A crank pin moves on an arc while the bronze yoke that drives it moves straight. The part between them is yours.

Datum: the pin's axis. The pin is 4 mm thick and turns 29.5° each way in a bought bush, 5.5 mm outside and 4 mm long. The yoke's way is 8 mm high and open at its outer end. Its straight part begins 4.3 mm inward of the pin's innermost position, and the pin shifts 3.1 mm along it. From the way's floor to the crank's face there is 5.4 mm. The way's inner corners have a 0.5 mm radius.

The push is 340 N in normal work and 800 N at worst, up or down. Play in the way adds to the gripper's play, so keep it small. The place is greased and closed. We use 1,000 a year.

A round pin running straight on bronze would touch along a line. A block with flat faces spreads the push. It is 7.97 mm high, for 0.03 mm of play in the way, and 5 mm thick, which leaves 0.4 mm to the crank.

All edges are chamfered by 0.5 mm, because sharp ones would ride on the way's corner radius. The bearing face that remains is about 7 × 4 mm: 12 MPa at 340 N and 29 MPa at 800 N.

I make the block square, so the fitter can put it in any way round. Its half length of 4 mm also stays within the straight part of the way.

The 5.5 mm bore for the bush leaves walls of 1.2 mm, and that asks for steel. I take 42CrMo4, which also runs well against bronze. The block is milled with its bore in one holding, and then all four sides are ground to size.

CAD program (CadQuery, mm):

```python
"""Slide block."""

import cadquery as cq

MOUTH = 0.2  # chamfer of small holes
BLOCK_S, BLOCK_T, BLOCK_PLAY, BLOCK_CORNER = 8, 5, 0.03, 0.5  # it bears on the yoke with 12 MPa
BLOCK_BUSH_OD = 5.5
WAY_R = 0.5  # at the root of the way's flanges; the block's edges are chamfered as much

block = (
    cq.Workplane("XY")
    .box(BLOCK_S - BLOCK_PLAY, BLOCK_S - BLOCK_PLAY, BLOCK_T)
    .edges("|Z")
    .chamfer(BLOCK_CORNER)
    .faces("|Z")
    .edges()
    .chamfer(WAY_R)
    .faces(">Z")
    .workplane(origin=(0, 0, 0))
    .hole(BLOCK_BUSH_OD)
    .faces("|Z")
    .edges("%CIRCLE")
    .chamfer(MOUTH)
)

result = block
```
